This ring carries a camera lens's optical block and slides 11.3 mm forward to focus. Distances run rearward from its front plane, with the ring fully back.

- Block: a shim, 32 to 37.6 mm across, rests on the front plane. A 31.45 mm spigot passes through. A nut 33.4 mm across pulls from behind, bearing at 6 mm and extending past the ring's rear.
- Block's tongue: 5.9 mm wide at 180 degrees, 19.15 to 20.1 mm radius, reaching 1.3 to 3.3 mm back as the shim varies.
- Two fixed keys at 90 and 270 degrees: 5.9 mm wide, 18.6 to 20.1 mm radius, from 0.2 mm rearward.
- Brass drive sleeve, from 3.5 mm ahead of the plane to 15.5 mm behind it: left-hand trapezoidal thread, 14 mm lead, seven starts, 40.6 mm bore, 42.2 mm root.
- Screw heads start at 16.4 mm.
- 3 N m between tongue and keys; greased; 10,000 a year.

The ring must stay engaged with both sleeve and keys when it is 11.3 mm forward. At 15.5 mm long, it keeps 7.7 mm in the sleeve's thread and 4 mm on the keys.

Aluminium 6061-T6 keeps the moving weight down and runs against the brass. It is turned, the starts are cut one at a time, the slots are milled, and it is anodised black. The thread is 42 mm across and 0.8 mm deep, open at both ends.

A 34 mm hollow takes the nut, and the 6 mm shoulder left at the front, bored 31.5 mm, is clamped between nut and shim. The keyways are 6 mm wide with floors at 18.1 mm radius, which leaves 1.1 mm of wall over the hollow.

The tongue's notch is also 6 mm wide. A 3 mm cutter leaves 1.5 mm corner radii, so I make it 5 mm deep: its sides stay straight to 3.5 mm, past the tongue's deepest position.

The model, in build123d:

```python
"""Inner helicoid. Here z points forward: the front plane is at z = 22.5 and the rear end at z = 7."""

from math import radians, tan
from build123d import *

EDGE = 0.3
HELIX_D = 42
HELIX_DEPTH = 0.8
HELIX_TIP = 0.77
HELIX_ANGLE = 30
LEAD = 14
STARTS = 7
HELICOID_FROM, HELICOID_TO, HOLLOW_D, HOLLOW_TO = 7, 22.5, 34, 16.5
KEY_W = 6
KEY_ANGLES, KEYWAY_R = (90, 270), 18.1
SPIGOT_D = 31.5
TONGUE_AT = 180
NOTCH_FROM = 17.5
NOTCH_CUTTER = 3
HELICOID = [
    (HOLLOW_D, HELICOID_FROM, EDGE), (HELIX_D, HELICOID_FROM, HELIX_DEPTH), (HELIX_D, HELICOID_TO, HELIX_DEPTH),
    (SPIGOT_D, HELICOID_TO, EDGE), (SPIGOT_D, HOLLOW_TO), (HOLLOW_D, HOLLOW_TO)]


def half_section(corners):
    """The sketch that a round piece is revolved from."""
    with BuildSketch(Plane.XZ) as sketch:
        with BuildLine():
            Polyline([(d / 2, z) for d, z, *_ in corners], close=True)
        make_face()
        for d, z, size in [corner for corner in corners if len(corner) == 3]:
            chamfer(sketch.vertices().sort_by_distance((d / 2, z))[0], size)
    return sketch.sketch


def radial(angle, r, z):
    """A place on a ring, with its z pointing outward."""
    return Rot(0, 0, angle) * Pos(r, 0, z) * Rot(0, 90, 0)


def helix_grooves(root_d, mouth_d, z_from, z_to, offset):
    """The turns of the helicoid's groove that cross a piece."""
    spread = HELIX_TIP / 2 + abs(mouth_d - root_d) / 2 * tan(radians(HELIX_ANGLE / 2))
    groove = half_section([(root_d, -HELIX_TIP / 2), (mouth_d, -spread), (mouth_d, spread), (root_d, HELIX_TIP / 2)])
    turn = Solid.sweep(groove.face(), Edge.make_helix(LEAD, LEAD, root_d / 2, lefthand=True), is_frenet=True)
    pitch = LEAD // STARTS
    return [Pos(0, 0, k * pitch + offset) * turn for k in range(int(z_from - LEAD) // pitch - 1, int(z_to) // pitch + 2)]


with BuildPart() as helicoid:
    revolve(half_section(HELICOID), Axis.Z)
    for turn in helix_grooves(HELIX_D - 2 * HELIX_DEPTH, HELIX_D + 0.2, HELICOID_FROM, HELICOID_TO, 0):
        add(turn, mode=Mode.SUBTRACT)
    with Locations([radial(angle, KEYWAY_R, (HELICOID_FROM + HELICOID_TO) / 2) for angle in KEY_ANGLES]):
        Box(HELICOID_TO, KEY_W, KEY_W, align=(Align.CENTER, Align.CENTER, Align.MIN), mode=Mode.SUBTRACT)
    with BuildSketch(Plane(radial(TONGUE_AT, KEYWAY_R, HELICOID_TO))):
        RectangleRounded(2 * (HELICOID_TO - NOTCH_FROM), KEY_W, NOTCH_CUTTER / 2)
    extrude(amount=KEY_W, mode=Mode.SUBTRACT)

result = helicoid.part
```
